The core carries a servo motor's magnet ring on the shaft and closes the ring's magnetic circuit. Positions are measured rearward from the face of the shaft's 13 mm collar.

1. Shaft: 11.03 mm diameter from 0 to 10 mm, then 10.9 mm. The core is put on from the rear, and a bearing follows at 23.9 mm.
2. Magnet ring: eight poles, 20.7 mm bore, 25.6 mm outside, from 0.5 to 21.5 mm. It is brittle and must not be stretched. It slides on from the rear and needs a stop at its front end.
3. Torque: 0.7 N m peak, reversing, at up to 4,000 rpm.
4. Stator bore around it: 27 mm.
5. Magnets reach about 105 °C.

The yearly need is 20,000.

The flux between neighbouring poles runs through this piece, so it must be magnetic steel. I turn it from C45 bar, with the bore reamed in the same holding as the outside so that the ring runs true.

It is 22 mm long and 20.6 mm across. That leaves 0.05 mm all round for adhesive, so the brittle ring is not forced when it slides on. Heat could still burst it: from 20 to 105 °C the core grows by 0.02 mm across, and adhesive that had set cold would pass this on as some 155 MPa, where the magnet bears about 80. The adhesive must therefore be a toughened epoxy cured at 80 °C. Only the last 25 °C then stretch the ring, by 0.006 mm or some 45 MPa. A lip at the front, 21.8 mm across and 0.5 mm long, stops the ring.

The 11 mm bore grips the shaft's seat by 0.03 mm over nearly 10 mm. At a pressure of some 195 MPa and friction of 0.1 it would hold over 30 N m, far above the 0.7 asked. The price is that the bore's skin may yield slightly; pressing force and runout are to be tested. Over the rest of its length the core clears the shaft, which keeps the press stroke under load short. Chamfers of 0.5 mm lead it on.

The model, in CadQuery:

```python
"""Rotor core. z = 0 is its front face, on the shaft's collar, and rearward is -z. The magnet ring stops against the lip's rear face, z = -0.5."""

import cadquery as cq

CORE_D = 20.6
CORE_BORE = 11
CORE_L = 22
CORE_LIP_D = 21.8
CORE_LIP = 0.5

core = (
    cq.Workplane("XY")
    .circle(CORE_D / 2)
    .extrude(-CORE_L)
    .union(cq.Workplane("XY").circle(CORE_LIP_D / 2).extrude(-CORE_LIP))
    .faces(">Z")
    .workplane(origin=(0, 0, 0))
    .hole(CORE_BORE)
)
core = core.edges("%CIRCLE").edges(cq.selectors.RadiusNthSelector(0)).chamfer(0.5)
core = core.faces("<Z").edges(cq.selectors.RadiusNthSelector(-1)).chamfer(0.3)

result = core
```
